On a sprung arm behind a belt cover, this part carries the idler that keeps a grinding machine's work belt tight, and also gives the arm's spring its hold. Measured back from the belt's middle plane, two 6001 bearings (12 x 28 x 8 mm) sit side by side, centred on the plane; the arm's 12 mm eye spans 49 to 59 mm; and the spring's loop, of 2 mm wire and 12 mm wide inside, pulls with 55 N at 74 mm. The belt has an estimated 130 N in each strand and bends by 28 degrees over the idler, which gives 2 x 130 x sin 14° = 63 N; the part goes in from the belt's side, and 20 a year are wanted.

One turned C45 stud does both jobs, so the spring needs no bracket of its own.

The belt acts 49 mm from the arm's face: 63 x 49 = 3,090 N mm, or about 20 N/mm² in the 11.63 mm that the seat's relief leaves there. That is low for this steel.

From the arm outward:

- A seat of 12.03 mm is pressed into the eye. It fills 8 of the eye's 10 mm, lead-in included, and its relief takes the 2 mm next to the shoulder.
- A 16 mm shoulder, 41 mm long, stops against the arm and puts the bearings on the belt's plane.
- The bearings' seat is 12.01 mm across and 16 mm long, with its relief in the first 2 mm, so the inner bearing still sits on 6 of its 8 mm. A groove 1.1 mm wide beyond it takes a 1 mm circlip.

Press fit and bearing seat are ground, since hundredths decide both. In a square corner at the 16 mm shoulder the grinding wheel can't finish either seat, and what it leaves can hold the arm off. So each seat has a relief beside the shoulder, 2 mm wide and 0.2 mm deep.

Behind the arm the stud is only 10 mm thick, so it slips through the eye and through the spring's loop. A groove 7 mm across and 3 mm wide keeps the wire from sliding off.

The model, in CadQuery:

```python
"""Idler stud."""

import cadquery as cq

TIGHT = 0.03
SEAT = 0.01
PED_X = 417
B6001 = (12, 28, 8)
WORK_BELT_X = 503
IDLER = cq.Vector(WORK_BELT_X, -128, 752)
IDLER_BOSS = 37
IDLER_SPRING_X = PED_X + 12
IDLER_HOOK_D = 7

hook, arm = IDLER_SPRING_X - IDLER.x, PED_X + IDLER_BOSS - IDLER.x
edge = 0.5
relief_w, relief = 2, 0.2  # width and depth beside the shoulder, where the grinding wheel runs out
hook_r = IDLER_HOOK_D / 2
arm_r = (12 + TIGHT) / 2
seat_r = (B6001[0] + SEAT) / 2
end_r = (B6001[0] - 0.1) / 2

# Corners (r, z), from the spring end to the bearing end
profile = [
    (0, hook - 4),
    (5 - edge, hook - 4), (5, hook - 4 + edge),
    (5, hook - 1.5 - edge), (5 - edge, hook - 1.5),
    (hook_r, hook - 1.5), (hook_r, hook + 1.5),
    (5 - edge, hook + 1.5), (5, hook + 1.5 + edge),
    (5, arm - 10),
    (arm_r - edge, arm - 10), (arm_r, arm - 10 + edge),
    (arm_r, arm - relief_w), (arm_r - relief, arm - relief_w),
    (arm_r - relief, arm),
    (8 - edge, arm), (8, arm + edge),
    (8, -8 - edge), (8 - edge, -8),
    (seat_r - relief, -8), (seat_r - relief, relief_w - 8),
    (seat_r, relief_w - 8), (seat_r, 8),
    (11.5 / 2, 8), (11.5 / 2, 9.1),  # groove for DIN 471
    (end_r, 9.1),
    (end_r, 11 - edge), (end_r - edge, 11),
    (0, 11),
]

result = cq.Workplane("XZ").polyline(profile).close().revolve(360, (0, 0), (0, 1))
```
